Each front motor pod of a 623 g camera drone needs a leg that holds it off the ground and houses an aerial.

Measure outward from the motor's axis and down from the pod's flat underside, which is 26.6 mm across. A spigot 8 mm long stands on the underside, 8.7 wide and reaching from 4.9 to 12.4 mm outward, with a rounded outer face and a passage for the aerial's lead. There is a boss for a 1.7 mm thread-forming screw 0.5 mm inward of the axis. At the lower end, 47 mm down, a rubber foot, which reaches 6.5 mm further down to the ground, has a stud 3 mm high, 7.5 wide, from 5.6 to 9.6 mm outward.

The aerial is a strip 32 x 6 x 0.4 mm, upright, starting 11 mm down; no metal may surround it. Allow for a hard landing on one foot: 31 N upward, and 10 N sideways. Yearly need: 120,000.

The aerial rules out a metal leg, and a hollow one gives it a dry place. I mould a tapered tube in ABS with 1.2 mm walls. It is open at both ends, so one long core draws out of it.

The tube is 11.2 mm wide at the pod and 10 at the foot. Three sides are flat, and the strip is stuck to the flat inner one. The outer side is rounded and ends about flush with the pod.

The sideways 10 N acts 53.5 mm down and puts 535 N mm on the top. With a section modulus of about 120 mm³ that is 4 to 5 MPa, low for ABS.

The spigot fills the tube's mouth for 8 mm and takes this bending. One screw, through a 1.2 mm lug that reaches inward under the pod, then only has to keep the leg on.

The part in CadQuery (millimetres):

```python
"""Leg."""

import math
import cadquery as cq

THIN = 1.2
SCREW_CLEAR = 1.9  # clearance hole
FRONT_Z, FRONT_DISH = 59.5, 3
ARM_BOTTOM = -3
LEG_TOP, LEG_FOOT, LEG_BULGE, FOOT_H = (3.6, 12.2, 11.2), (4.3, 9.6, 10), 14, 6.5  # inner face, outer corners, width
LEG_SCREW = -0.5


def directions(points, k):
    """The directions of the edges into and out of a corner."""
    p = (points[k] - points[k - 1]).normalized()
    q = (points[(k + 1) % len(points)] - points[k]).normalized()
    return p, q


def inset(corners, by):
    """The outline with its edges moved inward."""
    points = [cq.Vector(x, y, 0) for x, y, r in corners]
    moved = []
    for k, (x, y, r) in enumerate(corners):
        p, q = directions(points, k)
        point = points[k] + (q - p) * (by / p.cross(q).z)
        moved.append((point.x, point.y, max(r - by, min(r, 0.3))))
    return moved


def outline(corners, level):
    """A closed wire with rounded corners, at one level."""
    points = [cq.Vector(x, y, level) for x, y, r in corners]
    bends = []
    for k, (x, y, r) in enumerate(corners):
        p, q = directions(points, k)
        back = r * math.tan(p.getAngle(q) / 2)
        bends.append((points[k] - p * back, p, points[k] + q * back))
    edges = []
    for k, (start, heading, end) in enumerate(bends):
        edges.append(cq.Edge.makeTangentArc(start, heading, end))
        edges.append(cq.Edge.makeLine(end, bends[(k + 1) % len(bends)][0]))
    return cq.Wire.assembleEdges(edges)


def leg_length():
    return FRONT_Z + ARM_BOTTOM - FRONT_DISH - FOOT_H


def leg_section(inner, outer, width, wall=0.0):
    """Flat on three sides; the outer face is round, like the pod above it."""
    return inset(
        [
            (inner, -width / 2, 0.4),
            (outer, -width / 2, 0.4),
            (outer + width / 4.6, 0, LEG_BULGE * width / 14),
            (outer, width / 2, 0.4),
            (inner, width / 2, 0.4),
        ],
        wall,
    )


def leg_room(wall):
    top = outline(leg_section(*LEG_TOP, wall), 0)
    foot = outline(leg_section(*LEG_FOOT, wall), -leg_length())
    return cq.Workplane(obj=cq.Solid.makeLoft([top, foot], True))


def make_leg():
    # screw lug
    lug = (
        cq.Workplane("XY")
        .box(LEG_TOP[0] + 0.6 - (LEG_SCREW - 2.6), 5.6, THIN, centered=(False, True, False))
        .translate((LEG_SCREW - 2.6, 0, -THIN))
        .edges("|Z")
        .fillet(0.6)
    )
    hole = cq.Workplane("XY").center(LEG_SCREW, 0).circle(SCREW_CLEAR / 2).extrude(-THIN)
    return leg_room(0).union(lug).cut(hole).cut(leg_room(THIN))


result = make_leg()
```
